The outer ring of a 70 × 100 × 13 crossed roller bearing is split in two, and this part must press the halves together in a cast aluminium case. The bearing stands 0.2 mm proud of the case's floor. Round it is a Ø122 recess with twelve M4 threads on Ø110. Inside, a Ø90 gear turns with the bearing's inner ring. Measured from the bearing's end face, a pinion's shaft crosses 7.5 mm above, so nothing may stand higher. The joint tilts the bearing with up to 180 N m and runs in oil. 300 robots a year take one each.

Room is tight on three sides. The bore is Ø92, 1 mm clear of the gear, and still covers 4 mm of the bearing's outer ring. The outside is Ø120 in the Ø122 recess. At 7 mm thick it leaves 0.5 mm under the pinion's shaft.

The screw heads must not stand up into that gap, so each of the twelve holes is counterbored Ø8 by 4 mm deep and takes an M4 head flush. That leaves 3 mm under the head. At 5.3 kN a head presses with 5,300/22.6 = 235 MPa, which would mark aluminium; C45 bears it.

Tilt adds 4×180/(12×0.11) = 545 N to the worst screw, a tenth of its preload, so the halves stay shut. The ring is turned from hollow bar with both faces flat, then drilled. It needs no coating in oil.

The part in CadQuery (millimetres):

```python
"""Clamp ring, about the Y axis. The bearing's end face lies at Y = -74; the ring stands on it toward -Y, up to Y = -81, where the counterbores open."""

import cadquery as cq

CLEARANCE = {3: 3.4, 4: 4.5, 5: 5.5, 6: 6.6, 8: 9, 10: 11, 12: 13.5}
COUNTERBORE = {3: 6.5, 4: 8, 5: 10, 6: 11, 8: 15, 10: 18, 12: 20}

# Bearing sizes: bore, outside, width
WRIST_BEARING = (70, 100, 13)
J5_BEARING_AT = -61
J5_BEARING_END = J5_BEARING_AT - WRIST_BEARING[2]
CLAMP_RING_SIZE = (92, 120, 7)

bore, outside, width = CLAMP_RING_SIZE
CLAMP_RING_FACE = J5_BEARING_END - width

ring = (
    cq.Workplane("XZ", origin=(0, J5_BEARING_END, 0))
    .circle(outside / 2)
    .circle(bore / 2)
    .extrude(width)
    .edges("%CIRCLE")
    .chamfer(0.3)
)

result = (
    ring.copyWorkplane(cq.Workplane("XZ", origin=(0, CLAMP_RING_FACE, 0)))
    .polarArray(110 / 2, 15, 360, 12)
    .cboreHole(CLEARANCE[4], COUNTERBORE[4], 4)
)
```
